- Holds a servomotor on a 16 mm aluminium plate, from behind. The motor slides to tension its belt, and this part must slide with it.
- Datum: motor centre, X along the sliding direction. The motor moves 2 one way and 1 the other.
- Four M8 screws at ±40.66 in X and Y, through slots 9 wide. The motor's flange is 10 thick.
- The plate has an opening of about Ø95 round the centre, and a belt pocket that reaches Y = ±31.
- Bosses of Ø22 stand behind the plate at X = 68.5, Y = ±52.
- The fitter cannot reach behind the plate with a spanner.
- Two such motors a robot, 1,200 robots a year.

Loose nuts would turn where no spanner reaches. One bar with two threads cannot turn, because each screw holds it against the other, and it follows the motor along the slots.

The bar is cut by laser from 6.35 mm S355, tapped M8 twice at 81.3 pitch, and zinc-plated. Steel of that thickness gives the thread about 0.8 of its diameter, and an M8 x 35 passes right through it.

At 18 wide it bears on 4.5 mm of plate either side of a slot, and its inner edge stays 0.66 clear of the belt pocket. It is 102 long, which leaves 5.5 to the bosses with the motor drawn fully out. Its corners are rounded by 3 mm.

CAD program (FreeCAD, mm):

```python
"""Nut bar. The origin is the middle of the bar, which lies at Y = 40.66 or -40.66 from the motor's centre.
X runs along the sliding direction, and the face at Z = 6.35 bears on the plate."""

import math
import FreeCAD as App
import Part
from FreeCAD import Vector

SCREW_CIRCLE, SCREW = 115, 8
NUT_BAR = (102, 18, 6.35)
CORNER_R = 3
MOTOR_SCREW_PITCH = SCREW_CIRCLE / math.sqrt(2)

length, width, thick = NUT_BAR
bar = Part.makeBox(length, width, thick, Vector(-length / 2, -width / 2, 0))
bar = bar.makeFillet(CORNER_R, [e for e in bar.Edges if e.BoundBox.ZLength > thick / 2])

# tapped through
holes = [Part.makeCylinder(SCREW / 2, thick + 2, Vector(side * MOTOR_SCREW_PITCH / 2, 0, -1)) for side in (-1, 1)]

result = bar.cut(holes)
Part.show(result)
```
